On each end of a toy robot's crankshaft, a steel hexagon 3 mm across flats that ends 11.5 mm from the toy's middle, one piece has to drive both a leg and an arm, which makes 200,000 a year. Counted from the toy's middle, it stays clear of an E-clip on the shaft, which ends at 7.4 mm, turns in a 6.15 mm bore of the gearbox wall from 7.65 to 9.3 mm, moves an acetal leg lever between 10.4 and 13 mm by 3 mm each way in a slot 13.16 mm wide, and moves an arm link between 13.4 and 17.4 mm, with a 5.4 mm eye, by 2.4 mm each way, with its throw 75° round from the leg's. The lever is put on from outside after this piece; the shaft turns at 66 rpm in grease, and a clutch limits it to 0.1 N m.

Leg and arm must keep their phase for good, so journal, disc and crank pin are one moulding. I choose PA6, which runs well against the acetal lever and is tough enough to be pressed on the shaft.

The hexagon hole is 2.9 mm across flats, a tight fit, and its floor stops the piece at the right depth. Nylon grows on the shaft and with damp, so I mould the journal at 5.9 mm and the disc at 12.9, and leave the growth room in bore and slot.

At the clutch's limit the disc pushes with 100/3 = 33 N at mid-stroke. The slot's sides are flat, so it bears on a line, 2.5 mm long up to the disc's chamfer: with 1.5 GPa for damp PA6 and 2.7 for acetal, the pressure peaks at about 27 MPa. Toward the ends of the stroke the arm shrinks until only friction bounds the push: at a coefficient of 0.1 the arm is 0.1 × (9.45 + 2.95) = 1.24 mm, which gives 100/1.24 = 81 N and 43 MPa. Damp PA6 yields at about 45 MPa in tension and bears more in a line contact, so the disc holds. A 15.6 mm flange runs between gearbox and lever, and the lever thus keeps the piece on its shaft.

The 5.2 mm crank pin stands wholly within the disc's outline, so the lever's slot passes over it. A pilot hole in its end takes a washer-head screw that holds the link.

The part in build123d (millimetres):

```python
"""Eccentric, drawn along z: its levels, also those named _X, count outward from the toy's middle."""

from math import cos, radians, sin, sqrt, tan
from build123d import *

DRAFT = 0.6
SCREW_PILOT = 1.9
TIGHT = 0.1  # nylon on the crankshaft
CLIP_T = 0.6  # E-clips, DIN 6799


def rcos(angle):
    return cos(radians(angle))


def rsin(angle):
    return sin(radians(angle))


def polar(r, angle, about=(0, 0)):
    return about[0] + r * rcos(angle), about[1] + r * rsin(angle)


def spot(axis, at, level):
    """The point at that level along the axis; at is (y, z), (x, z) or (x, y)."""
    u, v = at[:2]
    return Vector(*{"X": (level, u, v), "Y": (u, level, v), "Z": (u, v, level)}[axis])


def cut(*tools):
    add(list(tools), mode=Mode.SUBTRACT)


def hexagon(across):
    return [polar(across / sqrt(3), 60 * k) for k in range(6)]


def inset_points(points, inset):
    pairs = list(zip(points, [*points[1:], points[0]]))
    turn = 1 if sum(p[0] * q[1] - q[0] * p[1] for p, q in pairs) > 0 else -1
    ways = [Vector(q[0] - p[0], q[1] - p[1]).normalized() for p, q in pairs]
    moved = []
    for k, p in enumerate(points):
        a, b = ways[k - 1], ways[k]
        shift = Vector(-a.Y - b.Y, a.X + b.X) * (turn * inset / (1 + a.dot(b)))
        convex = 1 if a.cross(b).Z * turn > 0 else -1
        moved.append((p[0] + shift.X, p[1] + shift.Y, max(p[2] - convex * inset, 0.3) if len(p) > 2 and p[2] else 0))
    return moved


def contour(axis, points, level, inset=0):
    """The edges of an outline of corners (u, v) or (u, v, radius)."""
    points = inset_points(points, inset)
    corners, stops = [spot(axis, p, level) for p in points], []
    for k, c in enumerate(corners):
        a, b, r = (corners[k - 1] - c).normalized(), (corners[(k + 1) % len(corners)] - c).normalized(), points[k][2]
        half = radians(a.get_angle(b)) / 2
        stops.append([c + a * (r / tan(half)), c + (a + b).normalized() * (r / sin(half) - r), c + b * (r / tan(half))] if r else [c])
    edges = []
    for here, there in zip(stops, [*stops[1:], stops[0]]):
        if len(here) == 3:
            edges.append(Edge.make_three_point_arc(*here))
        if (here[-1] - there[0]).length > 1e-5:
            edges.append(Edge.make_line(here[-1], there[0]))
    return edges


def ruled(contours):
    """The solid through a row of contours, with flat faces wherever they can be flat."""
    faces = [Face(Wire(contours[0])), Face(Wire(contours[-1]))]
    for low, high in zip(contours, contours[1:]):
        for e, f in zip(low, high):
            a, b, c, d = e @ 0, e @ 1, f @ 1, f @ 0
            flat = e.geom_type == f.geom_type == GeomType.LINE and abs((b - a).cross(d - a).normalized().dot(c - a)) < 1e-8
            faces.append(Face(Wire.make_polygon([a, b, c, d])) if flat else Face.make_surface_from_curves(e, f))
    return Solid(Shell(faces))


def stack(axis, points, steps):
    """An outline carried through steps of (level, inset)."""
    return ruled([contour(axis, points, level, inset) for level, inset in steps])


def pad(axis, points, start, end, draft=DRAFT, inset=0):
    """An outline extruded from start to end; it narrows by the draft, or widens if that is negative."""
    if not draft:
        return Solid.extrude(Face(Wire(contour(axis, points, start, inset))), spot(axis, (0, 0), end - start))
    return stack(axis, points, [(start, inset), (end, inset + abs(end - start) * tan(radians(draft)))])


def lathe(axis, at, profile, close=True):
    """A profile of (radius, level) or (radius, level, corner radius), revolved."""
    blunt = [(0.4, p[1]) if not p[0] and p[1] != q[1] else p for p, q in zip(profile, [*profile[1:], profile[-2]])]  # a cone ends in a small flat
    points = [(0, profile[0][1]), *blunt, (0, profile[-1][1])] if close else profile
    points = [p for k, p in enumerate(points) if not k or p[:2] != points[k - 1][:2]]
    solid = Solid.revolve(Face(Wire(contour("Y", points, 0))), 360, Axis.Z)
    return Plane(spot(axis, at, 0), x_dir=spot(axis, polar(1, 37), 0), z_dir=spot(axis, (0, 0), 1)).location * solid


def post(axis, at, d, start, end, draft=DRAFT):
    return lathe(axis, at, [(d / 2, start), (d / 2 - abs(end - start) * tan(radians(draft)), end)])


def peg(axis, at, d, start, end, lead=0.3, draft=0):
    """A pin with a lead-in chamfer at its end."""
    r = d / 2 - (abs(end - start) - lead) * tan(radians(draft))
    return lathe(axis, at, [(d / 2, start), (r, end - lead * (1 if end > start else -1)), (r - lead, end)])


OUTPUT_X = (3, 5.4)  # the output gear on the crankshaft, from and to
CLUTCH_T = 1.4
HEX = 3  # crankshaft, across flats
CRANKSHAFT_L = 23
CRANK_CLIP_X = OUTPUT_X[1] + CLUTCH_T  # two E-clips take the clutch spring's force, so that none of it reaches the eccentrics
JOURNAL_D = 6
ECCENTRIC_D = 13
ECCENTRIC_SWELL = 0.1  # comes off journal and disc, as the nylon grows on its shaft and with damp
ECCENTRIC_FLANGE = (15.6, 9.5, 10.3)  # diameter, from and to z; it runs between case and lever, which keeps the eccentric on
LEG_THROW = 3
LEVER_X = (10.4, 13)
ARM_THROW = 2.4
ARM_PHASE = -75
CRANK_PIN_D = 5.2
ARM_LINK_X = (13.4, 17.4)

pin, face, end = polar(ARM_THROW, ARM_PHASE), LEVER_X[1] + 0.2, ARM_LINK_X[1] + 0.2
flange_d, flange_from, flange_to = ECCENTRIC_FLANGE
with BuildPart() as eccentric:
    add(post("Z", (LEG_THROW, 0), flange_d, flange_from, flange_to, 0))
    add(peg("Z", (LEG_THROW, 0), ECCENTRIC_D - ECCENTRIC_SWELL, flange_to, face))
    add(peg("Z", (0, 0), JOURNAL_D - ECCENTRIC_SWELL, flange_to, CRANK_CLIP_X + CLIP_T + 0.1))
    add(peg("Z", pin, CRANK_PIN_D, face - 0.5, end))
    cut(pad("Z", hexagon(HEX - TIGHT), 0, CRANKSHAFT_L / 2, 0), post("Z", pin, SCREW_PILOT, end + 1, end - 5.5, 0))  # pressed on until the shaft meets the floor

result = eccentric.part
```
